A servo motor's middle section holds the stator between two end shields 99.1 mm apart and leads away about 100 W, in air at 40 °C. From its front end, on the shaft axis, with x to the right as seen from the rear and y up: the front shield has a 76.97 mm spigot, 6-32 screws at (23.6, 40.9) and its quarter turns, and a dowel hole at (23.6, -40.9); the steel stack, 78.14 mm across and 50.8 long, starts at 26.1 mm and has a bottom keyway 4.1 mm wide, its floor 37.6 mm from the axis; the rear shield has a 77.97 mm spigot, 6-32 screws at (±39, 22.7) and (±22.7, -39.9), and a dowel hole at (-40.9, -23.6). Four M6 mounting screws at (±35.4, ±35.4) need a tool radius of 7.5 mm beside it, and it may not stand out beyond the 89.4 mm square flange. The stack reacts 7.9 N m and reaches 115 °C, this part 105 °C; make 12,000 a year.

The section is the same from end to end, so I extrude it in 6063-T6, saw it 1 mm too long, then face the rear end and bore both diameters from there in one chucking, which keeps both spigots and the stack in line. Seated on that face, it is then faced at the front to 99.1 mm, so that both shields stand square to the bores.

The stack's 78.14 mm goes into a 78 mm bore as a shrink fit, which also carries its heat. At 200 °C the bore grows 78 × 23e-6 × 180 = 0.32 mm, enough to drop the housing over a cold stack. With the housing at 105 °C and the stack at 115 °C, about 0.08 mm of the fit is left. The front bore is 77 mm, so a 0.5 mm shoulder stops the stack at 26.1 mm. A hole in the bottom wall takes a 4 mm pin that runs in the keyway.

The corner recesses have an 8 mm radius about the M6 screws. That leaves webs of 2.9 mm, the thinnest wall where the stack presses, whose stress at the tightest fit is still to be tested. The solid lugs beside them hold the 6-32 threads, 10.5 mm deep.

The part in FreeCAD (millimetres):

```python
"""Housing."""

import math
import FreeCAD as App
import Part
from FreeCAD import Vector

UNC6 = 3.5
UNC6_PITCH = 0.794
UNC6_DRILL = 2.7
TAPS = {2.5: (0.45, 2.05), 3: (0.5, 2.5), UNC6: (UNC6_PITCH, UNC6_DRILL), 5: (0.8, 4.2)}  # pitch, drill
DRILL_POINT = 140
DOWEL_D = 2.5
DOWEL_IN = 5
DOWEL_FIT = 0.02
DOWEL_REAMED = DOWEL_IN + 0.8
DOWEL_DRILL = 2.3
DOWEL_DRILLED = DOWEL_IN + 1.5
RELIEF_W, RELIEF_DEPTH = 1.1, 0.2  # at the shoulders of seats
FLANGE_T = 9.9
SCREW_X, SCREW_Y = 23.6, 40.9
HOUSING_HALF, HOUSING_END, RIB_HALF, RECESS_R = 44.2, 109, 27.3, 8
SIDE_FLAT_HALF, GROOVE_AT, GROOVE_DEPTH, GROOVE_END = 10, 15.8, 3.3, 18.8
FRONT_BORE = 77
STATOR_BORE = 78
BORE_LEAD_IN = 0.8
HOUSING_L = HOUSING_END - FLANGE_T
HOUSING_THREAD = 10.5
FRONT_SCREWS = [(SCREW_X, SCREW_Y), (-SCREW_Y, SCREW_X), (-SCREW_X, -SCREW_Y), (SCREW_Y, -SCREW_X)]
UPPER_SCREW, LOWER_SCREW = (39, 22.7), (22.7, -39.9)  # as far from the lugs' edges as their heads allow
REAR_SCREWS = [(side * x, y) for x, y in (UPPER_SCREW, LOWER_SCREW) for side in (1, -1)]
FRONT_DOWEL, REAR_DOWEL = (SCREW_X, -SCREW_Y), (-SCREW_Y, -SCREW_X)
STACK_Z = 36
STATOR_PIN_D = 4
STATOR_PIN_L = 6
STATOR_PIN_Z = 80


def tan(degrees):
    return math.tan(math.radians(degrees))


def outline(corners):
    """A closed face through corners (x, y, radius)."""
    points = [Vector(x, y, 0) for x, y, _ in corners]
    arcs = []
    for i, (_, _, radius) in enumerate(corners):
        corner = points[i]
        back = (points[i - 1] - corner).normalize()
        ahead = (points[(i + 1) % len(points)] - corner).normalize()
        half_angle = back.getAngle(ahead) / 2
        inward = (back + ahead).normalize()
        reach = radius / math.tan(half_angle)
        middle = corner + inward * (radius / math.sin(half_angle) - radius)
        arcs.append((corner + back * reach, middle, corner + ahead * reach))
    edges = []
    for arc, following in zip(arcs, arcs[1:] + arcs[:1]):
        edges.append(Part.Arc(*arc).toShape())
        edges.append(Part.LineSegment(arc[2], following[0]).toShape())
    return Part.Face(Part.Wire(edges))


def both_sides(half):
    """The right half of an outline, completed about the y axis."""
    return half + [(-c[0], *c[1:]) for c in half[::-1]]


def drill_depth(d, thread):
    """How deep the tap drill runs at full size under a blind thread."""
    return round(thread + 2.5 * TAPS[d][0], 1)


def blind_hole(d, depth, thread_d, thread):
    """A drilled hole down from z = 0 with the drill's point; a thread or reamed seat widens its upper part."""
    point = d / 2 / tan(DRILL_POINT / 2)
    mouth = Part.makeCylinder(thread_d / 2, thread, Vector(0, 0, -thread))
    drilled = Part.makeCylinder(d / 2, depth - thread, Vector(0, 0, -depth))
    tip = Part.makeCone(0, d / 2, point, Vector(0, 0, -depth - point))
    return mouth.multiFuse([drilled, tip])


def tapped(d, thread):
    return blind_hole(TAPS[d][1], drill_depth(d, thread), d, thread)


def facing(hole, points, at, way):
    """Copies of a hole on a face, each with z pointing out of the metal; at is the face's coordinate."""
    turn = App.Rotation(Vector(1, 0, 0), {"+Z": 0, "-Z": 180}[way])
    return [hole.transformed(App.Placement(Vector(x, y, at), turn).toMatrix()) for x, y in points]


def housing_section():
    quarter = [(RIB_HALF, HOUSING_HALF, 2.5), (RIB_HALF, RIB_HALF, RECESS_R), (HOUSING_HALF, RIB_HALF, 1.5), (HOUSING_HALF, GROOVE_END, 0.8),
               (HOUSING_HALF - GROOVE_DEPTH, GROOVE_AT, 1), (HOUSING_HALF, SIDE_FLAT_HALF, 1)]
    return both_sides(quarter + [(x, -y, r) for x, y, r in quarter[::-1]])


front_r, rear_r, shoulder, lead = FRONT_BORE / 2, STATOR_BORE / 2, STACK_Z - FLANGE_T, BORE_LEAD_IN
housing = outline(housing_section()).extrude(Vector(0, 0, HOUSING_L))

relief_end = shoulder + RELIEF_W
bore = Part.makeCone(front_r + lead * tan(30), front_r, lead).multiFuse([
    Part.makeCylinder(front_r, shoulder - lead, Vector(0, 0, lead)),
    Part.makeCylinder(rear_r + RELIEF_DEPTH, RELIEF_W, Vector(0, 0, shoulder)),
    Part.makeCylinder(rear_r, HOUSING_L - lead - relief_end, Vector(0, 0, relief_end)),
    Part.makeCone(rear_r, rear_r + lead * tan(30), lead, Vector(0, 0, HOUSING_L - lead)),
])
housing = housing.cut(bore)

screw_hole = tapped(UNC6, HOUSING_THREAD)
dowel_hole = blind_hole(DOWEL_DRILL, DOWEL_DRILLED, DOWEL_D - DOWEL_FIT, DOWEL_REAMED)
holes = facing(screw_hole, FRONT_SCREWS, 0, "-Z") + facing(screw_hole, REAR_SCREWS, HOUSING_L, "+Z")
holes += facing(dowel_hole, [FRONT_DOWEL], 0, "-Z") + facing(dowel_hole, [REAR_DOWEL], HOUSING_L, "+Z")
holes.append(Part.makeCylinder((STATOR_PIN_D - DOWEL_FIT) / 2, 2 * STATOR_PIN_L,
                               Vector(0, -HOUSING_HALF - STATOR_PIN_L, STATOR_PIN_Z - FLANGE_T), Vector(0, 1, 0)))
for hole in holes:
    housing = housing.cut(hole)

result = housing
Part.show(result)
```
